A robot's column is turned by a hollow reducer. This gear takes the motor's torque to the reducer's input sleeve, while a cable tube passes through the middle.

- Pinion: 25 teeth, module 2.5, 20° pressure angle, on centres of 140 mm. Centres may be off by 0.18 mm, and the pair must still run free. The pinion's teeth reach from 3.5 mm below the sleeve's end to 21 mm above it.
- Sleeve: 110 mm outside diameter, ground, with eight M6 threads on a 97 mm circle in its end. The end stands 5 mm proud of the reducer case.
- The ceiling is 24 mm above the sleeve's end.
- Cable tube: 80 mm outside diameter, standing still.
- Torque at the gear: 72 Nm rated and 179 Nm peak, in both directions, at up to 712 rpm.
- It runs in grease, three shifts a day.
- Needed: 150 a year.

Centres of 140 mm at module 2.5 make 112 teeth for the pair, so this gear has 87. The peak tooth force is 179 / 0.10875 = 1.65 kN, which is light on a face 22 mm wide. Wear in constant reversing matters more, so the gear is 16MnCr5, hobbed, case-hardened and ground. Thinning its teeth by 0.075 mm gives its share of the backlash that the centre error needs.

A recess 110 mm across and 3 mm deep centres it on the sleeve and stays 2 mm clear of the reducer case. The gear then stands 19 mm above the sleeve's end, 5 mm below the ceiling. The 84 mm bore clears the cable tube by 2 mm all round.

Eight M6 screws at about 15 kN each hold 8 × 15 × 0.1 × 48.5 = 580 Nm by friction. Their heads are sunk 7 mm. Only 1 mm of metal remains between each counterbore and the bore, and half that at the bore's chamfer, a thin place to watch in hardening. A case of about 0.5 mm from each side would go right through it and leave it brittle, so the bore, the counterbores and the end face between them must be masked before carburising.

The part in build123d (millimetres):

```python
"""Centre gear 1. z = 0 is its face toward the reducer, 3 mm below the sleeve's end; z points to the ceiling."""

import math
from dataclasses import dataclass, replace
from build123d import *

LEAD_IN = 0.5
DOWN = Rot(180, 0, 0)


def level(z):
    """The plane for (x, y) outlines at height z."""
    return Plane.XY.offset(z)


def polar(r, angle):
    return r * math.cos(math.radians(angle)), r * math.sin(math.radians(angle))


def circle_of(pcd, count, start=0):
    return tuple(polar(pcd / 2, start + 360 * k / count) for k in range(count))


def joined(turns):
    """The face inside arcs (start, middle, end) that straight lines join; a sharp corner has no middle."""
    edges = []
    for (start, middle, end), following in zip(turns, turns[1:] + turns[:1]):
        if middle is not None:
            edges.append(Edge.make_three_point_arc(start, middle, end))
        edges.append(Edge.make_line(end, following[0]))
    face = Face(Wire(edges))
    return face if face.normal_at().Z > 0 else joined([turn[::-1] for turn in turns[::-1]])


def outline(*corners):
    """The face inside the corners (u, v) or (u, v, radius)."""
    turns = []
    for before, (u, v, *radius), after in zip(corners[-1:] + corners, corners, corners[1:] + corners[:1]):
        p = Vector(u, v)
        a, b = (Vector(before[:2]) - p).normalized(), (Vector(after[:2]) - p).normalized()
        half, r = math.radians(a.get_angle(b)) / 2, sum(radius)
        turns.append((p + a * (r / math.tan(half)), p + (a + b).normalized() * (r / math.sin(half) - r), p + b * (r / math.tan(half))) if r else (p, None, p))
    return joined(turns)


def turned(*corners):
    """A solid of revolution about z, from its corners (radius, z) or (radius, z, corner radius)."""
    with BuildPart() as body:
        revolve(Plane.XZ * outline(*corners), Axis.Z)
    return body.part


def rod(r, z0, z1):
    return Solid.make_cylinder(r, z1 - z0, level(z0))


PITCH = {3: 0.5, 4: 0.7, 5: 0.8, 6: 1, 8: 1.25, 10: 1.5, 12: 1.75, 16: 2}
TAP_DRILL = {3: 2.5, 4: 3.3, 5: 4.2, 6: 5, 8: 6.8, 10: 8.5, 12: 10.2, 16: 14}
CLEARANCE = {3: 3.4, 4: 4.5, 5: 5.5, 6: 6.6, 8: 9, 10: 11, 12: 13}
COUNTERBORE = {4: 8, 5: 9.5, 6: 11, 8: 14.5, 10: 17.5, 12: 20}
DRILL_POINT = 0.3  # length of a 118 degree point, in diameters


@dataclass(frozen=True)
class Hole:
    """A drilled hole. Its place is the mouth, with z out of the metal."""

    at: Location
    d: float
    depth: float
    tap: float = 0
    pitch: float = 0
    thread: float = 0  # depth
    sink_d: float = 0
    sink: float = 0
    reamed: bool = False
    lead_in: float = 0

    @property
    def mouth(self):
        return self.sink_d if self.sink else self.tap or self.d

    def solid(self):
        steps = [(self.sink_d, self.sink)] * bool(self.sink) + [(self.tap, self.thread)] * bool(self.tap) + [(self.d, self.depth)]
        corners, z = [(0, 0)], 0
        for d, depth in steps:
            corners += [(d / 2, -z), (d / 2, -depth)]
            z = depth
        if self.lead_in:
            corners[1:2] = [(self.mouth / 2 + self.lead_in, 0), (self.mouth / 2, -self.lead_in)]
        return self.at * turned(*corners, (0, -z - DRILL_POINT * self.d))


def tapped(at, m, thread, pitch=0, **more):
    pitch = pitch or PITCH[m]
    return Hole(at, TAP_DRILL[m] if pitch == PITCH.get(m) else m - pitch, round(thread + 2 * pitch + 0.5), m, pitch, thread, **more)


@dataclass(frozen=True)
class Seat:
    """A machined round seat with a flat floor, H7 where it takes a pilot. Its place is the mouth, with z out of the metal."""

    at: Location
    d: float
    depth: float
    lead_in: float = LEAD_IN

    def solid(self):
        r, c = self.d / 2, self.lead_in
        return self.at * (turned((0, 0), (r + c, 0), (r, -c), (r, -self.depth), (0, -self.depth)) if c else rod(r, -self.depth, 0))


class Pattern:
    def on(self, place):
        return replace(self, at=place * self.at)

    def within(self, place):
        return self.on(place.inverse())


@dataclass(frozen=True)
class Bolts(Pattern):
    """Cap screws through a joint, set with threadlocker. Its place is the joint's face, with z toward the heads, which bear grip above it, sink below the surface."""

    m: int
    length: int
    at: Location
    spots: tuple
    grip: float
    sink: float = 0
    washer: float = 0  # the thickness of a captive one

    def clear(self):
        top = self.grip + self.sink
        return [Hole(self.at * Pos(u, v, top), CLEARANCE[self.m], top + 1, sink_d=COUNTERBORE.get(self.m), sink=self.sink) for u, v in self.spots]

    def threads(self, wall=0):
        """Blind, or tapped right through a wall so thick, where no grease lies behind it."""
        depth = max(self.length - self.grip - self.washer + 1.5 * PITCH[self.m] + 0.5, wall + 2.2 * PITCH[self.m])
        return [tapped(self.at * Pos(u, v), self.m, math.ceil(depth)) for u, v in self.spots]

    def places(self):
        return [self.at * Pos(u, v, self.grip) for u, v in self.spots]


def machine(*features):
    """Takes faces, seats and holes off the part that is being built."""
    add([f.solid() for f in features], mode=Mode.SUBTRACT)


@dataclass(frozen=True)
class Reducer:
    """A two-stage cycloidal reducer. z = 0 is its output face; the other sizes along z are depths below it."""

    name: str
    ratio: float
    output_d: float
    case_d: float
    case_front: float
    flange_d: float
    flange_front: float
    flange_back: float
    pilot_d: float
    length: float
    input_d: float
    case_m: int
    case_spots: tuple
    output_m: int
    output_spots: tuple
    seal: float  # radial height of its own lip seal
    kg: float

    def case_bolts(self, at, length, more=0, sink=0):
        return Bolts(self.case_m, length, at * Pos(0, 0, -self.flange_back), self.case_spots, self.flange_back - self.flange_front + more, sink)

    def output_bolts(self, at, length, grip, sink=0, washer=0):
        return Bolts(self.output_m, length, at, self.output_spots, grip, sink, washer)

    @property
    def race(self):  # the section of its two main bearings
        return round(self.output_d / 14)

    @property
    def carrier_l(self):  # a reducer without a seal of its own is closed at the rear
        return self.length - (1 if self.seal else 7)

    @property
    def races(self):  # depths at which the main bearings end
        return round(0.32 * self.length) + 1 + self.race, self.carrier_l - 4


REDUCER_1 = Reducer("hollow cycloidal reducer 260, 35.6 to 1, 2550 N m, bore 84", 35.6, 290, 350, 10, 416, 74, 99, 360, 107, 110, 12, circle_of(388, 12, 15), 12, circle_of(250, 12, 15), 15, 66)
MODULE_1 = 2.5
GEAR_1_TEETH = 87
GEAR_1_T = 22
BACKLASH = 0.075  # off each wheel: a pair runs free until its centres close by 0.2, and pilots, seats and set-ups add up to 0.18 at the worst
GEAR_RECESS = 3
MOTOR_1_ANGLE = 155
DECK_TOP = 100
PILOT = 4  # depth to which an output sits in its link
R1_AT = Pos(0, 0, DECK_TOP - PILOT) * DOWN
INPUT_1_END = 112
INPUT_1_AT = R1_AT * Rot(0, 0, -MOTOR_1_ANGLE)
GEAR_1_AT = INPUT_1_AT * Pos(0, 0, GEAR_RECESS - INPUT_1_END) * DOWN
GEAR_1_BOLTS = Bolts(6, 20, GEAR_1_AT * Pos(0, 0, GEAR_RECESS), circle_of(97, 8), 12, GEAR_1_T - GEAR_RECESS - 12)


def teeth_of(module, count):
    """The outline of a spur wheel of 20 degrees, with a tooth on +x."""
    pitch_r = module * count / 2
    base, root, tip = pitch_r * math.cos(math.radians(20)), pitch_r - 1.25 * module, pitch_r + module
    involute = lambda r: math.tan(a := math.acos(min(base / r, 1))) - a
    half = lambda r: math.degrees((math.pi / 2 - BACKLASH / module) / count + involute(pitch_r) - involute(r))
    start = max(base, root)
    flank = [start + (tip - start) * f for f in (0, 0.4, 1)]
    edges = []
    for k in range(count):
        at = lambda r, way, turn=0: Vector(polar(r, 360 * (k + turn) / count + way * half(r)))
        rise, fall = [at(r, -1) for r in flank], [at(r, 1) for r in flank[::-1]]
        gap = [fall[-1], *([at(root, 1), at(root, -1, 1)] if base > root else []), at(start, -1, 1)]
        edges += [Edge.make_three_point_arc(*rise), Edge.make_line(rise[-1], fall[0]), Edge.make_three_point_arc(*fall), *[Edge.make_line(a, b) for a, b in zip(gap, gap[1:])]]
    return Face(Wire(edges))


INPUT_1_BORE = 84
module = MODULE_1
count = GEAR_1_TEETH
thickness = GEAR_1_T
reducer = REDUCER_1
bore = INPUT_1_BORE
bolts = GEAR_1_BOLTS.within(GEAR_1_AT)

with BuildPart() as gear:
    extrude(teeth_of(module, count), amount=thickness)
    machine(Seat(Pos(0, 0, thickness), bore, thickness), Seat(DOWN, reducer.input_d, GEAR_RECESS))
    machine(*bolts.clear())

result = gear.part
```
